A steel lifting plate, 530 mm in diameter, picks up loose racks, and this part keeps them from sliding. The rack rests on four aluminium bars, 40 mm wide with an open 8 mm slot, laid as a square with centre lines 245 mm from the middle. It weighs up to 500 kg, is braked at 0.7 m/s² and, only while the wheels stand, turned with 130 N m, at peak 260 N m. A camera looks up through an 80 mm hole in the plate's centre. Twelve M8 countersunk heads, 18 mm wide, lie on a 330 mm circle, and four M10 eye bolts with 25 mm collars are screwed in on a 480 mm circle when the vehicle is craned, the first 15° from an M8 screw. Oil and dust occur; 150 a year.

On a pad free of oil, friction does the whole job. Turning pushes with up to 260/0.245 = 1,060 N at the bars and braking with 350 N, never both at once. Against 4.9 kN of weight that asks a friction of only 0.22, which rubber gives with margin even when dusty. I choose NBR because it bears oil.

It does not grip through oil, though. A film can bring rubber on aluminium down to about 0.1, and then the rack slips at 0.1 × 4,900 × 0.245 = 120 N m, under half the peak. Braking's 350 N is still held, by 490 N. So steel pins stop the turning. I ask the lifting plate's designer for four, 16 mm thick and 24 mm long, pressed in flush below, 120 mm to either side and 212 mm before and behind the middle. They stand 10 mm above the pad and 5 mm inside two of the bars, and a slipping rack meets two of them after about 2.5°. By then they press 110 mm to either side of the middle, so even with no friction at all each bears 260/0.22 = 1,180 N, which bends it with 41 MPa at most. With the plate lowered they pass 15 mm under the bars of a standing rack.

No bar may land on a pin. I ask the controls' designer to lift only with the pins fore and aft, and when the camera shows the rack within 3 mm of the middle that way and within 0.5° of square. An oily rack can still end up 2.5° askew, so pad and bars must be wiped free of oil before each shift and after any spill, and no rack may be lifted on an oily pad.

It is a flat 4 mm sheet, laser cut and glued on, so a worn one is cheap to replace. At 526 mm across it stays 2 mm inside the plate's edge, where a bar could otherwise peel it. The bars touch about 20,000 mm² in all, so the pressure is 0.25 MPa.

The holes follow the plate. The centre hole is 82 mm, so no rubber enters the camera's view. Twelve 20 mm holes let the M8 screws out without lifting the pad, and four 28 mm holes let the eye bolts' collars seat on steel. Four 18 mm holes let the pins through; they lie inside the bars, so no grip is lost.

CAD program (FreeCAD, mm):

```python
"""Grip pad."""

import math
import FreeCAD as App
import Part
from FreeCAD import Vector

PAD_T = 4
PLATE_D = 530
RING_PCD = (272, 330)
RING_BOLTS = 12
SIGHT_D = 80
EYE_PCD = 480
EYE_COLLAR = 28
PIN_AT, PIN_HOLE = (120, 212), 18  # the plate's 16 mm pins stop an oily rack from turning


def polar(r, angle):
    return r * math.cos(math.radians(angle)), r * math.sin(math.radians(angle))


def circle_of(d, count, start=0):
    return [polar(d / 2, start + 360 * k / count) for k in range(count)]


def round_holes(d, points):
    return [Part.makeCylinder(d / 2, PAD_T + 2, Vector(x, y, -1)) for x, y in points]


pad = Part.makeCylinder(PLATE_D / 2 - 2, PAD_T)
holes = round_holes(SIGHT_D + 2, [(0, 0)])
holes += round_holes(EYE_COLLAR, circle_of(EYE_PCD, 4, 15))
holes += round_holes(20, circle_of(RING_PCD[1], RING_BOLTS))
holes += round_holes(PIN_HOLE, [(s * PIN_AT[0], t * PIN_AT[1]) for s in (1, -1) for t in (1, -1)])

result = pad.cut(holes)
Part.show(result)
```
